- Two parallel steel tubes carry a machine's plywood table. This part joins their ends, one at the left and one at the right.
- Tubes: 38.1 wide, 19.05 high, wall 1.9, centre lines 111 mm apart, ends square and level with each other. The joint is permanent.
- The board lies on top of the tubes, at 19.05 from their underside. It has M6 inserts on both tubes' centre lines, 9.5 mm beyond the tube ends.
- At the left, M6 countersunk screws come from below, and nothing may stand proud where knees pass.
- At the right, a 4.76 mm bracket strap lies flat under the part, and longer screws pass through both.
- Worst load, at the right: 283 N of pressure at the front screw, 75 N of pull at the rear one.
- Indoors, coated. Yearly need: 600, the same for both ends if possible.

A solid 19.05 mm square bar has the tubes' height, so board and strap both lie flat on it once the weld seams across top and underside are ground flush. Sawn to 149.1 mm, it reaches to both tubes' outer edges and shuts their open ends.

The bar is solid because of the screws. An M6 countersunk head needs a seat 3.4 mm deep, and a tube wall of 1.9 mm can't hold it. In the bar, 2.8 mm remains on either side of the 13.4 mm countersink, and the screws can be pulled tight without crushing anything. The loads of 283 and 75 N are small for it.

The two 6.6 mm holes are 111 mm apart, on the tubes' centre lines, drilled and countersunk in a jig. At the right-hand end the strap covers the countersinks and they stay empty; that keeps one part for both ends. It is S235, which welds to the tubes and is coated with them.

The part in build123d (millimetres):

```python
"""Table end rail.

The underside is on z = 0, and the front is towards -y.
y counts from the machine's datum, 165 behind the rear tube's centre line.
"""

import math
from build123d import *

X, Y, Z = Vector(1, 0, 0), Vector(0, 1, 0), Vector(0, 0, 1)
CUT = Mode.SUBTRACT


def facing(at, way, turn=0):
    """A place whose z points along way, turned about it."""
    way = Vector(way)
    across = Y if abs(way.X) > 0.9 else X
    return Location(Plane(at, x_dir=across - way * way.dot(across), z_dir=way)) * Rot(0, 0, turn)


RAIL_H = 19.05
RAIL_W = 38.1
RAIL_Y = (-276, -165)


def span(size):
    return size if isinstance(size, tuple) else (-size / 2, size / 2)


def block(x, y, z, mode=Mode.ADD):
    """A box; each size is (from, to), or a width about zero."""
    spans = [span(size) for size in (x, y, z)]
    with Locations(tuple((a + b) / 2 for a, b in spans)):
        Box(*(abs(b - a) for a, b in spans), mode=mode)


def outline(*points):
    """A face through corners (u, v) or (u, v, radius)."""
    corners, path = [Vector(p[0], p[1]) for p in points], []
    for k, (corner, point) in enumerate(zip(corners, points)):
        if len(point) < 3 or not point[2]:
            path.append([corner])
            continue
        back, on = (corners[k - 1] - corner).normalized(), (corners[(k + 1) % len(corners)] - corner).normalized()
        half = math.acos(back.dot(on)) / 2
        leg = point[2] / math.tan(half)
        path.append([corner + back * leg, corner + (back + on).normalized() * point[2] * (1 / math.sin(half) - 1), corner + on * leg])
    edges = []
    for here, there in zip(path, path[1:] + path[:1]):
        if len(here) == 3:
            edges.append(Edge.make_three_point_arc(*here))
        if (there[0] - here[-1]).length > 1e-6:
            edges.append(Edge.make_line(here[-1], there[0]))
    return Face(Wire(edges))


def turned(*points, at=Location(), mode=Mode.ADD):
    """Revolves corners (radius, z) about z."""
    revolve(outline(*points).moved(at * Location(Plane.XZ)), Axis.Z.located(at), mode=mode)


def countersinks(d, places, way, depth):
    """Clearance holes for ISO 10642 screws."""
    for at in places:
        turned((0, 0), (1.12 * d, 0), (0.55 * d, 0.57 * d), (0.55 * d, depth), (0, depth), at=facing(at, way), mode=CUT)


with BuildPart() as piece:
    block(RAIL_H, (RAIL_Y[0] - RAIL_W / 2, RAIL_Y[1] + RAIL_W / 2), (0, RAIL_H))
    countersinks(6, [(0, y, 0) for y in RAIL_Y], Z, RAIL_H)

result = piece.part
```
